This piece joins a robot hand to the quick-release ring at its wrist. Datum: the joint face toward the arm, on the wrist axis, z toward the hand.

Below, a cup offers a 34 mm bore, 1.2 deep. Two ring halves with 20° flanks grip a 40 mm flange whose rim is 2.4 thick; their lip reaches in to 36.2 mm across and up to z 5.6. A key, 4 high and centred on z 0, bears on a flat 17.9 from the axis at −168° from x. The hand's frame sits at z 9.4, with M3 threads at (±9, −9) and (±12, 5.5) and a 2 mm dowel at (16, −3). A rubber collar, 39.2 mm across, grips the last 1.4 mm below the frame. An M8 panel connector sits on the axis, with 7 mm of thread and a nut 10 mm across flats; its wires run up into the hand.

Loads: 294 N of pull and 13.6 N m of bending. Indoors, 500 a year.

Nearly every face here is round about one axis, so it is turned from 6061 in two chuckings, then drilled, counterbored and anodised.

A 33.94 mm pilot, 1 mm long, centres it in the cup. Above it the 40 mm flange has the ring's 20° flank and falls to a 35.4 mm neck, which clears the ring's lip by 0.4 mm a side. Above the neck it widens to 40 mm again, to carry the frame and the rubber collar.

The screws go in from the arm side, so the hand's covers needn't come off to reach them. Their 6 mm counterbores end at z 4 and leave 5.4 mm of metal under the heads. The outer pair comes within 1.5 mm of the neck's surface and 0.8 mm of the short pilot's.

The connector's panel is 3 mm thick, so the nut has full thread. A 17 mm room above it takes the nut and the wires. One milled flat, 17.9 mm from the axis, meets the key and sets the hand's angle.

The model, in CadQuery:

```python
"""Wrist spigot. The joint face, the brief's z 0, lies at z = 20 here."""

import math
import cadquery as cq

LINK_PIN = 2
PRESS = 0.01
GRIPS = LINK_PIN - PRESS
SPIGOT_SCREWS, SPIGOT_DOWEL = [(-9, -9), (9, -9), (-12, 5.5), (12, 5.5)], (16, -3)  # (x, y)
FLANGE_Z, FLANGE_R, WRIST_NECK, PILOT_R, SPIGOT_TOP = 20, 20, 17.7, 17, 29.4
KEY_ANGLE = -168
KEY_FLAT = 17.9


def turned(profile, origin=(0, 0, 0)):
    """Revolves (r, z) corners about the Z direction through origin."""
    return cq.Workplane("XZ", origin=origin).polyline(profile).close().revolve(360, (0, 0, 0), (0, 1, 0))


def cone(r, side):
    """A point on the 20 degree flank by which the ring draws cup (-1) and spigot (1) together."""
    return r, FLANGE_Z + side * (2.4 + (FLANGE_R - r) * math.tan(math.radians(20)))


def key_flat():
    return (
        cq.Workplane("XY")
        .box(25 - KEY_FLAT, 30, 8, centered=(False, True, False))
        .translate((KEY_FLAT, 0, FLANGE_Z - 4))
        .rotate((0, 0, 0), (0, 0, 1), KEY_ANGLE)
    )


def dowel_hole(d, depth):
    """A reamed hole down from the top face, with its drill point."""
    r = d / 2
    profile = [(0, 0), (r, 0), (r, -depth), (0, -depth - r * math.tan(math.radians(20)))]
    return turned(profile, (*SPIGOT_DOWEL, SPIGOT_TOP))


SPIGOT_BOTTOM, SOCKET_FLOOR, SOCKET_ROOM, SPIGOT_SEAT = FLANGE_Z - 1, FLANGE_Z + 2, 8.5, 24
SPIGOT_OUTSIDE = [(PILOT_R - 0.33, SPIGOT_BOTTOM), (PILOT_R - 0.03, SPIGOT_BOTTOM + 0.3), (PILOT_R - 0.03, FLANGE_Z), (FLANGE_R, FLANGE_Z), cone(FLANGE_R, 1),
                  cone(WRIST_NECK, 1), (WRIST_NECK, 26), (FLANGE_R, 26), (FLANGE_R, SPIGOT_TOP - 0.3), (FLANGE_R - 0.3, SPIGOT_TOP)]

bottom = cq.Workplane("XY", origin=(0, 0, SPIGOT_BOTTOM))
centre_bore = bottom.circle(8.1 / 2).extrude(4)
screw_heads = bottom.pushPoints(SPIGOT_SCREWS).circle(6 / 2).extrude(SPIGOT_SEAT - SPIGOT_BOTTOM)
screw_holes = bottom.pushPoints(SPIGOT_SCREWS).circle(3.4 / 2).extrude(11)

result = (
    turned([(0, SPIGOT_BOTTOM), *SPIGOT_OUTSIDE, (SOCKET_ROOM, SPIGOT_TOP), (SOCKET_ROOM, SOCKET_FLOOR), (0, SOCKET_FLOOR)])
    .cut(key_flat())
    .cut(centre_bore)
    .cut(dowel_hole(GRIPS, 3.2))
    .cut(screw_heads)
    .cut(screw_holes)
)
```
